- On a steel mesh cart, a removable pin ties each strap of a mesh panel to a corner post. This part holds the pin on the post.
- Datum: the post's flat face, 35 wide. The pin is M6 and upright, its axis 6 off the face.
- Directly below sits the strap's eye, 12 across and 18 high, on the same pin.
- Shifting goods may pull on the strap with 200 N, level.
- The cart is used indoors and handled roughly.
- Four per cart: 600 a year.

An axis 6 off the face calls for a round piece 12 across, which then touches the post along its whole length and can be welded there. Tube of 12 x 2.5 in S235 comes with the bore, so sawing to length is the only work before it is welded on.

The 7 bore leaves 0.5 round the M6 pin. The barrel goes through the zinc bath with the cart, and the coat takes about 0.05 from each wall, which leaves 6.9. A drop of zinc can also freeze in so narrow a bore, so a 6.5 steel rod is knocked through each barrel after the bath, as the post leaves no room for a drill's chuck; then the pin drops in freely.

I make it 18 long, as high as the eye below. The strap pulls 18 below the barrel's middle, a moment of 200 x 18 = 3.6 N m. Over 18 of length the pin answers that with a couple of a few hundred newtons, which 2.5 of wall and two welds along the post bear easily.

CAD program (build123d, mm):

```python
"""Strap barrel. z runs up the pin's axis, 6 off the post's face; z = 0 is the lower end, next to the strap's eye."""

from functools import cache
from build123d import *

STRAP_H = 18
STRAP_T = 2.5
BARREL_D = 12


def turning_section(points):
    with BuildSketch(Plane.XZ) as section:
        Polygon(*points, align=None)
    return section.sketch


def turned(points, mode=Mode.ADD):
    """Revolves (radius, z) points about z."""
    revolve(turning_section(points), Axis.Z, mode=mode)


@cache
def make_ring(bore, outside, width):
    """A plain ring that stands on z = 0."""
    with BuildPart() as ring:
        turned([(bore / 2, 0), (outside / 2, 0), (outside / 2, width), (bore / 2, width)])
    return ring.part


result = make_ring(BARREL_D - 2 * STRAP_T, BARREL_D, STRAP_H)
```
